A flipper's belt is tensioned by moving its tip axle along a window in a 10 mm side plate, and this part carries the axle there. From the axle's nominal place, travel is 10 mm inward and 4 mm outward. The window is 36 mm wide and runs from 28.8 mm inward to 29.2 mm outward, where its corners are rounded to 16 mm. A 14 mm slot continues inward. In it lies an M6 × 45 screw whose head is held 63.8 mm from the axle's place and whose end points outward. The axle is 12 mm thick. On the plate's inner side a bearing's inner ring waits 4 mm away, a sprocket turns in the same plane, and chains run more than 50 mm from the axle. Outside, a 60 mm disc is bolted to the axle's end and clamps everything. The belt pulls this side with 740 N. Yearly need: 12.

The thread for the tension screw sits in a tail only 13 mm wide, so I use 7075-T6 and mill the part from both sides.

- **Tongue:** 35.8 mm wide, it slides in the window with 0.2 mm of play. It is 9.5 mm thick, so the disc bears on the 10 mm plate and clamps it.
- **Flange:** 46 mm wide and 3 mm thick, it overlaps the window by 5 mm on each side and stays 1 mm off the sprocket.
- **Boss:** 16 mm across, it stands 4 mm proud of the plate and meets the bearing's inner ring only.
- **Tail:** it runs in the slot and has 14 mm of M6 thread. At the outer end of the travel 7 mm of the screw is still engaged. The fillets at its root are 3 mm: with the tongue against one side of the window, they leave 0.4 mm to the corner between slot and window at the inner end. Fillets of 5 mm would touch that corner about 0.2 mm before the end.

At the inner end the screw passes beyond the thread, into a 6.6 mm clearance hole. That hole is wider than the thread, so it is drilled from the nose, across the axle's bore.

The model, in CadQuery:

```python
"""Tip slider."""

import cadquery as cq

CLEAR = {3: 3.4, 4: 4.5, 5: 5.5, 6: 6.6, 8: 9}
EDGE = 0.5
SLIP = 0.05
CUT_PLAY = 0.2

B6001_BORE = 12
ROW = 15  # from a track's middle to each of its two chains
FLIPPER_W = 235
SPROCKET_T = 4
PAIR_HALF = ROW + SPROCKET_T / 2  # half the width over a pair of sprockets
PLATE_W = 256
PLATE_T = 10
SLIDE_WIDE = 36
SLIDE_R = 16
SPACER_D = 16
SLIDER_FLANGE, SLIDER_FLANGE_T, SLIDER_FLANGE_R, TENSION_SCREW = 46, 3, 8, (6, 45)
SLIDER_HALF, SLIDER_TAIL, SLIDER_TAIL_WIDE = 16, 30, 13  # the tail runs in the plate's 14 mm slot, and keeps 7 of the screw at the outer end of the travel

SLIDER_L, SLIDER_BOSS = PLATE_T - 0.5, PLATE_W - FLIPPER_W - PAIR_HALF
SLIDER_SCREW_AT, SLIDER_NOSE_AT = (-SLIDER_TAIL, 0, PLATE_T / 2), (SLIDER_HALF, 0, PLATE_T / 2)


def slider_tongue():
    side, tail = (SLIDE_WIDE - CUT_PLAY) / 2, SLIDER_TAIL_WIDE / 2
    half = [(-SLIDER_TAIL, tail), (-SLIDER_HALF, tail), (-SLIDER_HALF, side), (SLIDER_HALF, side)]
    return (
        cq.Workplane("XY")
        .polyline([(x, -y) for x, y in half] + half[::-1])
        .close()
        .extrude(SLIDER_L)
        # The 3 mm fillet at the tail's root clears the corner between slot and window at the inner end of the travel
        .edges("|Z").edges(">>X[1]").fillet(3)
        .edges("|Z").edges("<X").fillet(1)
        .edges("|Z").edges(">X").fillet(SLIDE_R)
        .faces(">Z").edges().chamfer(EDGE)
    )


def slider_flange():
    return (
        cq.Workplane("XY")
        .center((SLIDER_HALF - SLIDER_TAIL) / 2, 0)
        .rect(SLIDER_HALF + SLIDER_TAIL, SLIDER_FLANGE)
        .extrude(-SLIDER_FLANGE_T)
        .edges("|Z").fillet(SLIDER_FLANGE_R)
    )


def make_tip_slider():
    """z = 0 bears on the plate's inner face. The tension screw's thread is in the tail."""
    boss = cq.Workplane("XY").circle(SPACER_D / 2).extrude(-SLIDER_BOSS)
    bore = (
        cq.Workplane("XY", origin=(0, 0, -SLIDER_BOSS - 1))
        .circle((B6001_BORE + SLIP) / 2)
        .extrude(SLIDER_BOSS + SLIDER_L + 2)
    )
    nose_hole = (
        cq.Workplane("YZ", origin=SLIDER_NOSE_AT)
        .circle(CLEAR[TENSION_SCREW[0]] / 2)
        .extrude(-2 * SLIDER_HALF)
    )
    screw_hole = (
        cq.Workplane("YZ", origin=SLIDER_SCREW_AT)
        .circle(TENSION_SCREW[0] / 2)
        .extrude(SLIDER_TAIL - SLIDER_HALF)
    )
    return (
        slider_tongue()
        .union(slider_flange())
        .union(boss)
        .cut(bore)
        .cut(nose_hole)
        .cut(screw_hole)
    )


result = make_tip_slider()
```
